- Carries one free-running wheel of a toy car; each wheel has its own short axle.
- Distances are from the car's middle plane, along the axle.
- Two plain plastic bearings: an inner rib from 23.7 to 25.7 mm, bored 4.2 mm, and a boss that ends at 46.3 mm, bored 4.28 mm.
- The wheel's hub starts at 46.5 mm. Its bore gives a free lead for 12 mm, then grips at 3.94 mm diameter up to 65.5 mm.
- The axle goes in from the middle of the car and must not pull out. Once it is in, its inboard end has room to 18 mm from the middle plane, where loose wires pass, and 6 mm round the axis.
- Load: 60 N on the tyre, 63 mm from the middle plane.
- Used indoors; 200,000 a year.

The worst section is where the axle leaves the outer bearing. The tyre's load acts 63 - 46.3 = 16.7 mm further out, so the moment is 60 x 16.7 = 1,000 N mm. A 4 mm shank sees 1,000 / 6.28 = 160 MPa. At 3 mm it would be about 380 MPa, too near the yield of drawn low-carbon steel.

A head stops the axle from pulling out through the inner rib. It is 7 mm across and 1.4 mm thick, and it also gives a face to back up while the wheel is pressed on. Cold heading forms it from C10C wire, with no swarf and no separate clip.

The shank is 42 mm long, from 23.5 to 65.5 mm, so it fills the whole grip of the hub. Its outer end is knurled for the wheel, and a 0.4 mm chamfer leads it in. The rest stays smooth for the bearings.

The model, in OpenSCAD:

```openscad
// Body axle.
// Headed, for a free wheel. Its knurl is drawn plain.
// z = 0 is the head's face toward the rib, 23.5 mm from the car's middle plane; z runs outward to the wheel.

$fn = 96;

AXLE_D = 4;
AXLE_L = 42;
AXLE_HEAD_D = 7;
AXLE_HEAD_T = 1.4;

// (radius, z) corners of half the section.
module axle_profile() {
    r = AXLE_D / 2;
    head = AXLE_HEAD_D / 2;
    polygon([
        [0, -AXLE_HEAD_T],
        [head - 0.3, -AXLE_HEAD_T],
        [head, 0.3 - AXLE_HEAD_T],
        [head, 0],
        [r, 0],
        [r, AXLE_L - 0.4],
        [r - 0.4, AXLE_L],
        [0, AXLE_L]
    ]);
}

module body_axle() {
    rotate_extrude() axle_profile();
}

body_axle();
```
